A shaft-mounted reducer needs holding against rotation. The arm bolts to its flat side face and reaches to a clevis on the cart's frame.

From the shaft's axis: four M16 threads, 23 mm deep, on a 180 mm circle at 45° to the horizontal. The clevis pin is 250 mm to the rear and 190 mm up. It passes through a bought rubber bush whose steel shell is 60 mm across and 28 mm long, to be pressed into the arm. The hollow shaft, 85 mm across, stands 15 mm out of the reducer's face and turns, with an 80 mm washer on its end. A cross beam's face lies 350 mm to the rear, and 150 mm below the axis is the lowest we may go.

Peak torque is 3800 N m, both ways. Expect dust and splashes. 120 a year.

The clevis is 314 mm from the shaft, so 3800 N m becomes 12.1 kN at the bush. A flat plate can carry that: S355, 19 mm thick, with a 118 mm radius round the bolts, a 50 mm radius round the bush and straight tangents between. Just outside the hub it is about 189 mm wide and sees 12.1 kN x 196 mm = 2.4 kN m, or 21 MPa. The thickness is chosen more for the bush, as it grips 19 of the shell's 28 mm.

A 110 mm opening clears the turning shaft by 12 mm all round. The eye's edge stays 50 mm from the beam.

The outline is plasma cut. That is too rough for a press fit, so the eye is bored to 59.92 mm, with the plate held by screws through two 6.6 mm holes along the arm's middle, where bending stress is lowest.

The model, in build123d:

```python
"""Torque arm."""

import math
from build123d import *

T19 = 19.05
CLEAR = {4: 4.5, 5: 5.5, 6: 6.6, 8: 9, 10: 11, 12: 13.5, 16: 17.5, 20: 22}  # clearance hole
SIDES = (-1, 1)  # left, right
ARM_PCD = 180
ARM_EYE = (-250, 190)
BUSH_D = 60
BUSH_FIT = BUSH_D - 0.08  # grips the bush's steel shell
ARM_BOLTS = [(a * ARM_PCD / 8 ** 0.5, b * ARM_PCD / 8 ** 0.5) for a in SIDES for b in SIDES]
ARM_TOOLING = [(k * ARM_EYE[0], k * ARM_EYE[1]) for k in (0.5, 0.8)]  # holds it while the eye is bored

hub, eye = 118, 50
reach, turn = math.hypot(*ARM_EYE), math.degrees(math.atan2(ARM_EYE[1], ARM_EYE[0]))
lean = math.acos((hub - eye) / reach)
c, s = math.cos(lean), math.sin(lean)
with BuildPart() as arm:
    with BuildSketch():
        Circle(hub)
        with Locations(ARM_EYE):
            Circle(eye)
        Polygon((hub * c, -hub * s), (reach + eye * c, -eye * s), (reach + eye * c, eye * s), (hub * c, hub * s), align=None, rotation=turn)
        Circle(55, mode=Mode.SUBTRACT)
    extrude(amount=T19)
    with Locations(*ARM_BOLTS):
        Hole(CLEAR[16] / 2)
    with Locations(*ARM_TOOLING):
        Hole(CLEAR[6] / 2)
    with Locations(ARM_EYE):
        Hole(BUSH_FIT / 2)

result = arm.part
```
